A cable plug's screen has to pass from its two-part metal shell to the steel nose that enters the port, all the way round. The nose is D-shaped: 31.4 x 5.2 mm, wide side up, ends slanted 15 degrees, corners of 1.5 mm. When the shell closes it leaves a gap of 0.8 mm above and below the nose and 0.8 to 0.9 mm at its ends, over a length of 1.2 mm. The room's lower corners follow the nose's, but its two upper corners are square: there the flat cover closes a straight-sided notch in the base, 33.2 mm wide. Neither face is machined, and the plug stays closed for years in dry indoor air. 100,000 a year are needed.

Cast and drawn faces touch only at a few points, so something soft and conductive has to fill the gap. I choose silicone filled with nickel-graphite, compression moulded as a closed ring, which has no joint of its own.

The ring follows the nose's D at a thickness of 1.05 mm, but for its two upper outside corners. Closing the shell squeezes it to 0.8 mm, or 24%, and at the widest part of the ends to 0.88 mm, or 16%, which takes up the tolerances of both metal parts. It is 1 mm long and spreads to about 1.3 mm when squeezed, into the 0.2 mm left along the nose and over the bend at the nose's root.

A ring of even thickness would not make contact all the way round. Its outside would be rounded to 2.55 mm at the two upper corners, where the shell's room is square, so about 1.9 mm of it at each corner would stay clear of the shell, by up to 0.76 mm. I therefore give these two outside corners a radius of 0.7 mm, on a ring 33.5 mm wide and 7.3 mm high. They just reach the room's corners, and the squeeze presses them in. Fully square corners would overhang the notch by 0.17 mm on each side, and the cover would nip them in the seam.

Its inside matches the nose exactly, so it slides on from the front and stays in place until the shell is closed. The mould parts at an end face, which keeps flash off the two contact bands.

CAD program (CadQuery, mm):

```python
"""Nose gasket."""

import math

import cadquery as cq

FLOOR = 1.2
NOSE_Z = 4.6
NOSE_W = 31.6
NOSE_H = 5.2
NOSE_R = 1.5
NOSE_SLANT = 15
SQUEEZE = 0.25
UPPER_R = 0.7  # upper outside corners, which fill the square ones of the shell's room
NOSE_GASKET_L = 1
NOSE_GAP = NOSE_Z - NOSE_H / 2 - FLOOR


def d_shape():
    """The nose's keyed outline, wide side up, about its middle."""
    top = (NOSE_W + NOSE_R / 2) / 2
    bottom = top - NOSE_H * math.tan(math.radians(NOSE_SLANT))
    return (
        cq.Workplane("XY")
        .polyline(
            [
                (-bottom, -NOSE_H / 2),
                (bottom, -NOSE_H / 2),
                (top, NOSE_H / 2),
                (-top, NOSE_H / 2),
            ]
        )
        .close()
        # in, then back out with arcs: rounds the corners to NOSE_R
        .offset2D(-NOSE_R)
        .offset2D(NOSE_R, "arc")
    )


def outside(grow):
    """The ring filled: it lies grow from the nose, but its sides rise straight to the upper corners."""
    lean = math.radians(NOSE_SLANT)
    radius = NOSE_R + grow
    height = NOSE_H / 2 + grow
    top = (NOSE_W + NOSE_R / 2) / 2
    side = top - NOSE_R * (math.tan(lean) + 1 / math.cos(lean)) + radius
    knee = NOSE_H / 2 - NOSE_R - radius * math.tan(lean / 2)  # where slant meets side
    bottom = side - (knee + height) * math.tan(lean)
    return (
        cq.Workplane("XY")
        .polyline(
            [
                (-bottom, -height),
                (bottom, -height),
                (side, knee),
                (side, height),
                (-side, height),
                (-side, knee),
            ]
        )
        .close()
        .extrude(NOSE_GASKET_L)
        .edges("|Z exc >Y")
        .fillet(radius)
        .edges("|Z and >Y")
        .fillet(UPPER_R)
    )


gasket = (
    outside(NOSE_GAP + SQUEEZE)
    .cut(d_shape().extrude(NOSE_GASKET_L))
)

result = gasket
```
